A volume control needs the piece that links its knob to its rotor. Distances run from the panel's back face, positive toward the knob.

- Knob: push-on, for Ø6 with 18 teeth, gripping the last 6 mm. The end is at +15 mm.
- Bearing: bore Ø4.5 from −2.7 to +7.0; the nose there takes pushes. The bore's mouth at the nose is chamfered to Ø5.0.
- An M7 × 0.75 nut with a 6.19 mm opening must pass over the knob end.
- Rotor: plastic, with a hole of Ø4.36 and 2.96 mm across two flats, from −2.8 to −7.5. Behind it is a recess of Ø4.5, 1.9 mm deep. The rotor must be held without lost motion.
- Loads: 0.59 N·m; 98 N push or pull. Play toward the nose: 0.1 mm.
- Grease of 400 Pa·s in the bearing should give 3 to 6 mN·m at 60° a second.
- Lathe time is not available. 2,000,000 a year.

Without a lathe, the shaft has to leave its mould at size, so it is a zinc die casting parted along its axis. A slide at the knob end forms the 18 drafted teeth and a slot, 0.8 mm wide at the root, which lets the head give under the knob. The Ø6 head passes through the nut.

A plain collar starts at +7.1, 0.1 mm off the nose, and takes pushes on an 8.6 mm² ring: 11 MPa at 98 N.

The Ø4.4 journal leaves a 0.05 mm grease film. Two flats, 0.08 mm deep, lie along the parting lines, keep any flash off the bore and hold grease. The film gives about 4.4 mN·m.

The tail has flats 3.0 mm apart, 0.04 mm tight in the rotor. Its end is spread to Ø4.4 in the recess. The two segments that overlap the rotor have 3.1 mm², or 32 MPa under a 98 N pull.

CAD program (CadQuery, mm):

```python
"""Shaft. z runs toward the knob, and z = 0 lies 1.8 mm behind the panel's back face."""

from math import cos, degrees, radians, sin, tan
import cadquery as cq

ROW_PITCH = 5
TERMINAL_T = 0.4
WAFER_T = 1.2
WAFER_GAP = ROW_PITCH + TERMINAL_T
MIDDLE_Z = -WAFER_T - WAFER_GAP / 2
THREAD_L = 7
SEAT_Z = 1.8
SPIGOT_L = 0.9
NOSE_Z = SEAT_Z + THREAD_L
END_PLAY = 0.1  # between the collar and the nose, and again between the rotor and the bearing's rear end
FRONT_HUB = -SPIGOT_L - END_PLAY - MIDDLE_Z  # the rotor's front end, from the rotor's middle; it runs against the bearing's rear end
RECESS_Z = 1.8
SHAFT_D, SHAFT_L, TEETH = 6, 15, 18  # for push-on knobs: 6 mm, 18 teeth
ROOT_D, TOOTH_LAND, KNURL_L, KNURL_DRAFT = 5.3, 0.15, 6.2, 0.5
SLOT_W, SLOT_DRAFT, SLOT_CHAMFER = 0.8, 1, 0.15  # width at the root
TIP_D, TIP_L, TIP_R = 4.8, 0.9, 0.3
JOURNAL_D, JOURNAL_R, FLATS = 4.4, 0.2, 3
GREASE_FLAT = 0.08  # along the journal's parting lines; they hold the damping grease
RIVET_H = 0.6  # the tail's end after it is spread
TIP_Z = SEAT_Z + SHAFT_L
KNURL_Z = TIP_Z - KNURL_L
COLLAR_Z = NOSE_Z + END_PLAY
TAIL_Z = MIDDLE_Z + FRONT_HUB
RIVET_Z = MIDDLE_Z - RECESS_Z


def polar(r, angle):
    return r * cos(radians(angle)), r * sin(radians(angle))


r = SHAFT_D / 2
side = (
    cq.Sketch()
    .polygon([
        (0, RIVET_Z), (JOURNAL_D / 2, RIVET_Z), (JOURNAL_D / 2, COLLAR_Z), (r, COLLAR_Z), (r, KNURL_Z),
        (r - (KNURL_L - TIP_L) * tan(radians(KNURL_DRAFT)), TIP_Z - TIP_L), (TIP_D / 2, TIP_Z), (0, TIP_Z),
        (0, RIVET_Z),
    ])
    .reset()
    .vertices(cq.NearestToPointSelector((JOURNAL_D / 2, COLLAR_Z, 0)))
    .fillet(JOURNAL_R)
    .reset()
    .vertices(cq.NearestToPointSelector((TIP_D / 2, TIP_Z, 0)))
    .fillet(TIP_R)
    .reset()
)
shaft = cq.Workplane("XZ").placeSketch(side).revolve(360, (0, 0, 0), (0, 1, 0))

# knurl of V grooves; the slot takes the place of two
half = 180 / TEETH - degrees(TOOTH_LAND / SHAFT_D)
points = [polar(ROOT_D / 2, 0), polar(r, -half), polar(r + 1, 0), polar(r, half)]
bottom = cq.Wire.makePolygon([cq.Vector(x, y, KNURL_Z) for x, y in points], close=True)
top = bottom.offset2D(KNURL_L * tan(radians(KNURL_DRAFT)), "intersection")[0].translate(cq.Vector(0, 0, KNURL_L))
groove = cq.Workplane(obj=cq.Solid.makeLoft([bottom, top], True))
for a in (360 / TEETH * i for i in range(TEETH) if i % (TEETH // 2)):
    shaft = shaft.cut(groove.rotate((0, 0, 0), (0, 0, 1), a))

mouth = SLOT_W / 2 + KNURL_L * tan(radians(SLOT_DRAFT))
wall = [(SLOT_W / 2, KNURL_Z), (mouth, TIP_Z - SLOT_CHAMFER), (mouth + SLOT_CHAMFER, TIP_Z)]
shaft = shaft.cut(
    cq.Workplane("YZ")
    .polyline(wall + [(-y, z) for y, z in wall[::-1]])
    .close()
    .extrude(SHAFT_D, both=True)
)

# two flats drive the rotor, and the end is spread behind it
shaft = shaft.cut(
    cq.Workplane("XY", origin=(0, 0, TAIL_Z))
    .pushPoints([(0, (FLATS + SHAFT_D) / 2), (0, -(FLATS + SHAFT_D) / 2)])
    .rect(SHAFT_D, SHAFT_D)
    .extrude(RIVET_Z - TAIL_Z)
)
grease_x = JOURNAL_D / 2 - GREASE_FLAT + r / 2
shaft = shaft.cut(
    cq.Workplane("XY", origin=(0, 0, TAIL_Z))
    .pushPoints([(grease_x, 0), (-grease_x, 0)])
    .rect(r, FLATS)
    .extrude(COLLAR_Z - JOURNAL_R - TAIL_Z)
)
shaft = shaft.union(
    cq.Workplane("XY", origin=(0, 0, RIVET_Z - RIVET_H)).circle(JOURNAL_D / 2).extrude(RIVET_H)
)

result = shaft
```
